Under a sheet handler's tool, a comb of tines slides in and out, driven by a pinion on a rack. This part holds the pinion's servo on the tool's frame.

- Datum: the pinion's upright axis, and the underside of a frame bar. The bar is 80 mm wide; its middle lies 145 mm behind the axis.
- The gearbox stands level with the bar's underside, shaft down. Its flange is 100 mm wide and 140 mm from front to rear, with a 70 mm pilot and four M8 screws at ±34 and ±60 mm, put in from above.
- The rack's top passes 32 mm below the datum.
- A frame rib leaves 100 mm free to one side of the axis.
- The pinion pushes forward or back with up to 6.3 kN, 44 mm below the datum. Its teeth are helical, so it also pushes up or down with up to 2.2 kN.
- 20 a year.

The gearbox face and the bar's underside share one level, so a flat plate can hang under the bar and reach forward to carry the servo. No bracket or bend is needed.

The rack below sets the thickness. Of the 32 mm I use 20 and leave 12 for running clearance. Twenty also gives the M8 screws good threads, since nuts would use up most of the clearance to the rack.

The pinion's 6.3 kN acts 34 mm below the plate's middle and bends it with 210 Nm where it leaves the bar. The upright 2.2 kN, 105 mm in front of the bar, adds 230 Nm. Across 120 mm of width that is 55 MPa in all, which is little for S235.

The plate is 120 x 250 mm: 60 mm to each side of the axis, well short of the rib, 75 mm forward to hold the front screws, and 175 back, so that 70 mm lie under the bar for welding. The pilot's bore is 70.4 mm. It is laser-cut, tapped and welded on.

The model, in CadQuery:

```python
"""Comb motor plate. The pinion's axis stands at x = 104, y = 580, and the bar's underside lies at z = 1470; Y points to the rear."""

import cadquery as cq

PLATE = 20  # the plate's thickness
M2_PINION = 64
RIB_Z = 1470
SPARS = (-725, -250, 250, 725)
COMB_DRIVE_X = 60
COMB_SERVO_BOX, COMB_SERVO_MOTOR = 100, 100
COMB_SERVO_PILOT, COMB_SERVO_SCREW = 70, 8
COMB_SEAT = (COMB_DRIVE_X + 12 + M2_PINION / 2, 580, RIB_Z)

x, y, _ = COMB_SEAT
front, rear = y - 75, SPARS[3] + 30
play = 0.4
screw_x = COMB_SERVO_BOX / 2 - 2 * COMB_SERVO_SCREW
screw_y = max(COMB_SERVO_BOX, COMB_SERVO_MOTOR) / 2 + COMB_SERVO_SCREW + 2

plate = (
    cq.Workplane("XY", origin=(x, (front + rear) / 2, RIB_Z - PLATE))
    .box(120, rear - front, PLATE, centered=(True, True, False))
    .edges("|Z")
    .fillet(8)
)

# The pilot bore and the tapped holes for a gearmotor.
plate = (
    plate.faces(">Z")
    .workplane(origin=COMB_SEAT)
    .hole(COMB_SERVO_PILOT + play)
    .rarray(2 * screw_x, 2 * screw_y, 2, 2)
    .hole(COMB_SERVO_SCREW)
)

result = plate
```
